Two 50 mm conduits run side by side up the outside of a robot's link arm and need a guard against knocks from pallets and forklifts. Measured from the middle of four M6 tapped bosses, which stand at the corners of a rectangle 360 mm along the conduits and 174 mm across, the conduits' centres lie 42 mm to each side and 44 mm above the boss faces, though one climbs from there to 52 mm between its clamps, 265 mm before and 535 mm beyond the middle; clamps bound the free length at 247 mm one way and 232 mm the other. The guard comes off whenever a cable is changed, carries nothing else, and is wanted 500 times a year in halls that are hosed down.

A hat section in 2 mm 5052-H32 sheet covers both conduits with one piece. It is laser cut and bent four times, which needs no tool of its own at 500 a year, then painted black.

Inside it is 144 mm wide and 76 mm high. The conduits reach 67 mm from the middle and 69 mm up, so 5 mm is left beside them and 7 mm above. The climbing conduit stands about 5 mm higher at the far end, which leaves 2 mm above it. Sides of 72 mm would clear the level conduit, but would press this one down by 2 mm. It is flexible enough to give way, but it would bear on the roof's cut edge there, which would chafe it as the arm moves. The length of 440 mm ends 27 mm and 12 mm short of the clamps. The flanges turn outward, to 98 mm from the middle, so all four screws can be reached with the conduits in place. Their holes are 7 mm for M6, which takes up some error in the bends. The ends stay open for the conduits, and water runs out there.

CAD program (OpenSCAD, mm):

```openscad
// Conduit cover.

$fn = 96;
eps = 0.01;

DUCT_FROM = 410;
DUCT_TO = 850;
DUCT_HALF = 72;
HOSE_D = 50;
CLAMP_RISE = 44;

DUCT_T = 2;
DUCT_H = CLAMP_RISE + HOSE_D / 2 + 7;  // one conduit climbs by 5 to the cover's far end, and keeps 2 of air there
FLANGE = 26;

length = DUCT_TO - DUCT_FROM;
corner = 1.5 * DUCT_T;  // inner radius of the bends

// The space under the sheet, wider than the flanges.
module under() {
    wide = 2 * (DUCT_HALF + 2 * FLANGE);
    deep = 20;
    offset(r = -corner - DUCT_T) offset(delta = corner + DUCT_T)
        offset(r = corner) offset(delta = -corner) {
            translate([-wide / 2, -deep]) square([wide, deep]);
            translate([-DUCT_HALF, -deep]) square([2 * DUCT_HALF, DUCT_H + deep]);
        }
}

module bent_section() {
    intersection() {
        difference() {
            offset(r = DUCT_T) under();
            under();
        }
        translate([-DUCT_HALF - FLANGE, -eps])
            square([2 * (DUCT_HALF + FLANGE), DUCT_H + DUCT_T + 1]);
    }
}

module four(wide, high) {
    for (u = [-1, 1], v = [-1, 1])
        translate([u * wide / 2, v * high / 2, 0]) children();
}

// Holes that the laser cuts with the outline.
module pierce(d, depth = 30) {
    cylinder(d = d, h = 2 * depth, center = true);
}

difference() {
    rotate([90, 0, 90])
        linear_extrude(length, center = true) bent_section();
    four(length - 80, 2 * DUCT_HALF + 30) pierce(7, 5);
}
```
